- Leads a tendon from its spool toward a finger, on a device worn on the hand.
- Turns on a fixed steel pin of 2 mm, between two nylon cheeks 6 mm apart.
- The line is 0.45 mm thick and goes once right round, so it crosses beside itself. It pulls with up to 14.5 N, runs at 14 mm/s and is often slack.
- The line must never get between pulley and cheek.
- From the pin's axis, there are 5 mm to the plate below, and 8 mm to the axis of a 5.4 mm spool behind.
- No oil or grease near the skin; ten a year.

Dry running on a steel pin at low speed suits acetal. The pressure is small: 14.5 N over 2 × 5.7 mm is 1.3 MPa. A ball bearing would only add weight.

The width follows from the line. At 5.7 mm in a 6 mm fork, all the play together is 0.3 mm, less than the line's 0.45 mm, so a slack loop can't slip down the side.

The 9 mm diameter leaves 0.5 mm over the plate. The groove is a hollow of 3 mm radius, 1.2 mm deep. It has room for the line to pass beside itself, and its slopes bring the turn back to the middle.

Groove and bore, 2.1 mm, are turned in one chucking so that they run true to each other; the parted end is faced in a second. The edges of rim and bore have a small chamfer.

The part in build123d (millimetres):

```python
"""Idler pulley."""

from build123d import *

IDLER_D, IDLER_W, IDLER_BORE, GROOVE_R, GROOVE_DEPTH = 9, 5.7, 2.1, 3, 1.2
EDGE = 0.15

with BuildPart() as idler:
    Cylinder(IDLER_D / 2, IDLER_W)
    Hole(IDLER_BORE / 2)  # runs dry on the pin
    chamfer(idler.edges().filter_by(GeomType.CIRCLE), EDGE)
    Torus(IDLER_D / 2 - GROOVE_DEPTH + GROOVE_R, GROOVE_R, mode=Mode.SUBTRACT)

result = idler.part
```
